After winding, each stator slot of our servo motor has to be shut toward the rotor, and the two coils in it, which belong to different phases, have to be kept apart. The bus is 565 V and the winding trips at 120 °C.

Radii are from the motor's axis. The slot is lined with film. The liner's lips end at radius 17.85 and leave an opening 2 mm wide between them; just behind them the lined slot is 4.3 wide. The liner's floor is at 25.05. The coils start at radius 18.5 and leave a straight lane 1.6 wide between them, all the way to the floor. Slot and liner are 29 long. The piece is pushed in from one end, past the finished coils, and resin then fixes it. There are twelve to a motor, 7,200 a year.

A constant section is all that a straight lane can take, so the wedge is a T profile sawn to 29 mm. A mould for single pieces would save only the breaking of a sawn end. Glass-filled PPS is stiff enough to be pushed past the coils and bears the 120 °C.

The head is 3.8 wide and 0.6 thick. It lies behind the liner's lips and overlaps the 2 mm opening by 0.9 on each side, so it cannot fall into the bore. It ends at radius 18.45, just short of the coils.

The web is 0.8 thick in the 1.6 lane. That leaves 0.4 on each side for sliding in and for the resin. It ends at 24.85, 0.2 short of the liner's floor; resin fills that gap, and solid plastic stands between the phases over the rest of the depth. A web right down to the floor at 25.05 would make the piece 7.2 deep, exactly the space between lips and floor: it would have no play there, and would jam or scrape the film if it came out a little oversize. The long edges are rounded by 0.2, which spares the enamel. The sawn end that goes in first could scrape the coils if it were left sharp, so its edges are broken by 0.15 all round; 0.2 would use up the rounding of the long edges there.

CAD program (build123d, mm):

```python
"""Slot wedge. Pushed into the lane between the coils: its head shuts the slot over the liner's lips, and its web parts the two phases."""

from build123d import *

LAMINATIONS = 52
LAMINATION_T = 0.5
STACK_L = LAMINATIONS * LAMINATION_T
SLOT_TOP = 17.6
SLOT_BOTTOM = 25.3
END_PLATE_T = 1.5
LINER_T = 0.25
WEDGE_W, WEDGE_T, WEDGE_WEB = 3.8, 0.6, 0.8
WEDGE_PLAY = 0.2  # between the web and the liner's floor
WEDGE_LEAD_IN = 0.15  # less than the rounding of the long edges
LINER_L = STACK_L + 2 * END_PLATE_T


def wedge_section():
    top, bottom = SLOT_TOP + LINER_T, SLOT_BOTTOM - LINER_T - WEDGE_PLAY
    with BuildSketch() as section:
        with Locations((top, 0)):
            RectangleRounded(WEDGE_T, WEDGE_W, 0.2, align=(Align.MIN, Align.CENTER))
            RectangleRounded(bottom - top, WEDGE_WEB, 0.2, align=(Align.MIN, Align.CENTER))
    return section.sketch


with BuildPart() as wedge:
    extrude(wedge_section(), amount=LINER_L)
    chamfer(wedge.edges().group_by(Axis.Z)[-1], WEDGE_LEAD_IN)  # this end goes in first

result = wedge.part
```
